- Bevel pinion that turns the upright zoom cam of a stereo microscope from a horizontal shaft. The cam must turn twice as far as the shaft: 640° for 320°.
- Datum: the point where the two axes cross at 90°.
- Mating gear: straight bevel, 28 teeth, module 1, 20°, made of nylon.
- Cam stem: 4.96 mm in diameter, with a flat 1.5 mm from the axis. It reaches from a shoulder 21.6 mm below the datum to 10 mm below it.
- The horizontal shaft, 6 mm thick, passes through the datum.
- A frame wall stands 8.2 mm from the cam's axis.
- Torque: two yokes press on tracks of at most 39°, so 2 x 2.6 N x 0.81 x 7 mm = 30 N mm. End stops act on the shaft, not here.
- Greased and enclosed, 5 to 40 °C.
- 2,000 a year, in a shop that cuts only spur teeth.

Half the mate's 28 teeth gives 14, on a pitch diameter of 14 mm. The gear measures 15.8 mm over its tips and just passes the frame wall.

The shop has no means of cutting bevel teeth, so they are moulded. Straight teeth that taper toward the crossing point draw out of the mould along the axis. Acetal runs well against nylon with a little grease, and the load is small. At mid-face, 30 N mm gives 30 / 6.1 = 5 N on a tooth 4.1 mm wide, or about 5 / (4.1 x 0.87 x 0.29) = 5 MPa at its root.

A 10 mm hub reaches down to the cam's shoulder and sets the gear's height, so the mesh needs no shims. Tooth pressure pushes the gear away from the crossing point, onto that shoulder, and it needs no screw.

The D-hole is 5 mm across, with its flat 1.53 mm from the axis. The flat carries the torque, and the gear fits in only one position.

CAD program (CadQuery, mm):

```python
"""Cam gear, drawn upside down: the axes cross at the origin, and +z points down to the cam's shoulder."""

from math import acos, atan2, cos, hypot, pi, radians, sin, tan
import cadquery as cq

ZOOM_Z = 55.5
CAM_FLAT = 1.5
BEVEL_M = 1
CAM_TEETH = 14
SHAFT_TEETH = 28
SHELF_TOP = 33.5
CAM_SHOULDER = SHELF_TOP + 0.4


def flank(m, teeth, backlash):
    """(radius, half the tooth's angle) from root to tip, 20 degrees pressure angle."""
    r, involute = m * teeth / 2, lambda a: tan(a) - a
    base = r * cos(radians(20))
    half = (pi * m - 2 * backlash) / (4 * r) + involute(radians(20))
    return [(q, half - involute(acos(min(1, base / q)))) for q in (r - 1.25 * m, r - 0.8 * m, r - 0.4 * m, r, r + m / 2, r + m)]


def keyed_hole(d, flat, z0, z1):
    """A hole with a flat on its +x side."""
    y = ((d / 2) ** 2 - flat**2) ** 0.5
    return (
        cq.Workplane("XY", origin=(0, 0, z0))
        .moveTo(flat, y)
        .threePointArc((-d / 2, 0), (flat, -y))
        .close()
        .extrude(z1 - z0)
    )


teeth = CAM_TEETH
mate = SHAFT_TEETH
hub_d = 10
hub_end = ZOOM_Z - CAM_SHOULDER
hole = 5
flat = CAM_FLAT + 0.03

cone, length, toe = atan2(teeth, mate), BEVEL_M * hypot(teeth, mate) / 2, 0.74
spread = length * tan(cone)
side = flank(BEVEL_M, teeth / cos(cone), 0.16)
heel = lambda q: cq.Vector(q * cos(cone), 0, length / cos(cone) - q * sin(cone))
root = heel(side[0][0])

rim = [(q, -a) for q, a in [(side[0][0] - 0.4, side[0][1]), *side]]
rim = [heel(q) + cq.Vector(0, q * a, 0) for q, a in rim + [(q, -a) for q, a in rim[::-1]]]
tooth = cq.Solid.makeLoft([cq.Wire.makePolygon([p * f for p in rim], close=True) for f in (1, toe)], True)
deep = heel(spread - 2 * BEVEL_M)

gear = (
    cq.Workplane("XZ")
    .polyline([
        (0, deep.z * toe), (deep.x * toe, deep.z * toe), (root.x * toe * 1.003, root.z * toe - 0.03), (root.x * 1.003, root.z + 0.03), (deep.x, deep.z + 0.05),
        (hub_d / 2, deep.z + 0.05), (hub_d / 2 - 0.2, hub_end), (0, hub_end),
    ])
    .close()
    .revolve(360, (0, 0, 0), (0, 1, 0))
)
gear = gear.union(
    cq.Workplane("XY")
    .polarArray(0, 180 / teeth * (teeth < mate), 360, teeth)
    .eachpoint(lambda loc: tooth.moved(loc))
)

result = gear.cut(keyed_hole(hole, flat, 0, hub_end))
```
